This is the left wall of a small tracked robot's hull. It carries a drive motor and a track suspension. Places are (y rearward, z above the floor) in mm; the outer face is the datum across.

- Gearmotor outside: 24.4 motor passes inward at (-70, 48); M3 threads at (-91, 34), (-61, 62), (-61, 34).
- Suspension posts outside, M3: (75.5, 40), (75.5, 29), (40, 40), (-32, 40).
- Cover, 2 thick: top's underside at z 79; M3 screws from above at y -63.5 and 55, 7.5 inboard. Its ends' outer corners are (-91, 81), (-110.7, 61.3) and (65.5, 81), (96, 50.5), then return under at 45 degrees.
- Floor pan, z 24 to 26: its 24-wide ears have 14.5 x 2.5 slots centred at y ±45. It must slide 4 rearward as it drops away.
- Nothing below z 20.
- Loads: 24 N weight, 0.5 N m motor stall.
- 1,500 a year, dry use.

The wall is a flat plate with many holes and two small flanges, so I laser-cut it from 2 mm 5052-H32 and fold it. No tool is needed when a motor or suspension changes.

A 25.5 mm hole passes the motor, and 3.4 mm holes take the M3 screws from inside. The upper sloping edges at both ends stop about 0.2 mm short of the cover's inner face, so its folded slopes close over them.

Two 10 mm wide tabs fold inward under the cover, between relief notches. Each takes a clinch nut. Its 4.2 mm hole comes within 1.4 mm of the bend and would be pulled out of round, so it is drilled after folding.

Two 10 mm tenons with sloped lead-ins drop into the pan's slots and stop the walls spreading. Each stands 2 mm behind its slot's middle, which leaves 4.25 mm in front for the pan to slide back. Notches beside the tenons clear the pan's ears. An eye near the nose takes a strap.

The model, in build123d:

```python
"""Left side. Side of the hull, with two tabs for the cover; its origin is at the belly's height on its outer face."""

from itertools import product as combinations
from math import atan2, degrees, radians, sqrt, tan
from build123d import *

SIDES = (1, -1)  # behind and in front of a tenon
CLEAR = {2: 2.4, 2.5: 2.9, 3: 3.4, 4: 4.5, 5: 5.3}  # clearance hole for each thread
CLINCH_HOLE = 4.2  # self-clinching nuts and standoffs, M2 to M3
HULL_T = 2
HULL_X, COVER_Z, BELLY_Z = 39.5, 81, 24
GLACIS_Y = -91
SLOPE_Y = 65.5
TAIL_Z = 50.5
COVER_SCREW_X, COVER_SCREW_Y, SIDE_TAB_W = 32, (-63.5, 55), 10
EAR_Y = (-45, 45)
EAR_W = 24
SIDE_FOOT = 22
TENON_W, TENON_PLAY, TENON_SLIDE = 10, 0.5, 4
SPROCKET_AT = (-87.5, 48)
GEARBOX_HOLES = [(-3.5, 14), (-3.5, -14), (26.5, 14), (26.5, -14)]  # from the shaft
GEARBOX_SCREWS = [(SPROCKET_AT[0] + y, SPROCKET_AT[1] + z) for y, z in GEARBOX_HOLES[1:]]
MOTOR_OFFSET = 17.5
MOTOR_D = 24.4
MOTOR_AT = (SPROCKET_AT[0] + MOTOR_OFFSET, SPROCKET_AT[1])
CARRIER_POSTS = [(75.5, 40), (75.5, 29), (40, 40), (-32, 40)]


def both(half):
    """A right half of an outline, closed by its mirror image."""
    return half + [(-c[0], *c[1:]) for c in reversed(half)]


def outline(corners, radius=0, mode=Mode.ADD):
    """Sketches a polygon; a corner's third number is its own radius."""
    face = Face(Wire.make_polygon([c[:2] for c in corners]))
    for x, y, *own in corners:
        if r := own[0] if own else radius:
            face = face.fillet_2d(r, [face.vertices().sort_by_distance((x, y, 0))[0]])
    add(face if face.normal_at().Z > 0 else -face, mode=mode)


def holes(diameter, places):
    with Locations(*places):
        Circle(diameter / 2, mode=Mode.SUBTRACT)


def setback(thickness, angle):
    """From the outer apex of a bend to where the flat ends."""
    return 2 * thickness * tan(radians(angle) / 2)


def bend(plane, thickness, at, way, angle, *spans):
    """Bends the sheet that lies on plane, across way at the point at, and gives the flange's plane, whose y runs on along the sheet."""
    frame = plane.location * Pos(*at) * Rot(Z=degrees(atan2(way[1], way[0])) - 90)
    centre = 2 * thickness if angle > 0 else -thickness
    for a, b in spans:
        section = frame * Face(Wire.make_polygon([(a, 0, 0), (b, 0, 0), (b, 0, thickness), (a, 0, thickness)]))
        revolve(section, Axis((0, 0, centre), (1 if angle > 0 else -1, 0, 0)).located(frame), abs(angle))
    return Plane(frame * Pos(Z=centre) * Rot(X=angle) * Pos(Z=-centre))


def side_plane(x, z=0):
    """Sketches on it are (y, z); z is the height of the piece's origin."""
    return Plane((x, 0, -z), x_dir=(0, 1, 0), z_dir=(1, 0, 0))


TAIL = (SLOPE_Y + (COVER_Z - TAIL_Z), TAIL_Z)

t, top, square = HULL_T, COVER_Z - HULL_T, setback(HULL_T, 90)
inset = t * (sqrt(2) - 1) + 0.3
wall = side_plane(-t, BELLY_Z)
with BuildPart() as side:
    with BuildSketch(wall):
        reliefs = [c for y in COVER_SCREW_Y for c in ((y - 7, top), (y - 7, top - 5.5, 0.8), (y - 5, top - 5.5, 0.8), (y - 5, top - square, 0),
                                                       (y + 5, top - square, 0), (y + 5, top - 5.5, 0.8), (y + 7, top - 5.5, 0.8), (y + 7, top))]
        outline([(GLACIS_Y + inset, top, 2.5), *reliefs, (SLOPE_Y - inset, top, 2), (TAIL[0] - 3, TAIL_Z - 0.1, 1.5), (87, 43.5), (87, 30, 3), (79, SIDE_FOOT, 3),
                 (-86, SIDE_FOOT, 3), (-109.5, 45.5, 3), (-109.5, 59.3, 2)], 0.5)
        for y, e in combinations(EAR_Y, SIDES):  # a notch each side of a tenon, with a lead-in
            tenon, ear = (y + (TENON_SLIDE + e * width) / 2 for width in (TENON_W, EAR_W + TENON_SLIDE + TENON_PLAY))
            outline([(tenon - e, SIDE_FOOT), (tenon, SIDE_FOOT + 1), (tenon, BELLY_Z + t), (ear, BELLY_Z + t), (ear, SIDE_FOOT)], mode=Mode.SUBTRACT)
        outline([(-107, 45.5), (-103.5, 42), (-103.5, 50), (-107, 53.5)], 0.6, Mode.SUBTRACT)  # eye for a strap
        holes(MOTOR_D + 1.1, [MOTOR_AT])
        holes(CLEAR[3], GEARBOX_SCREWS + CARRIER_POSTS)
    extrude(amount=t)
    for y in COVER_SCREW_Y:
        tab = bend(wall, t, (y, top - square), (0, 1), -90, (-SIDE_TAB_W / 2, SIDE_TAB_W / 2))
        with BuildSketch(tab):
            outline(both([(SIDE_TAB_W / 2, 0), (SIDE_TAB_W / 2, 8.5, 2)]))
            holes(CLINCH_HOLE, [(0, HULL_X - square - COVER_SCREW_X)])
        extrude(amount=t)

result = side.part
```
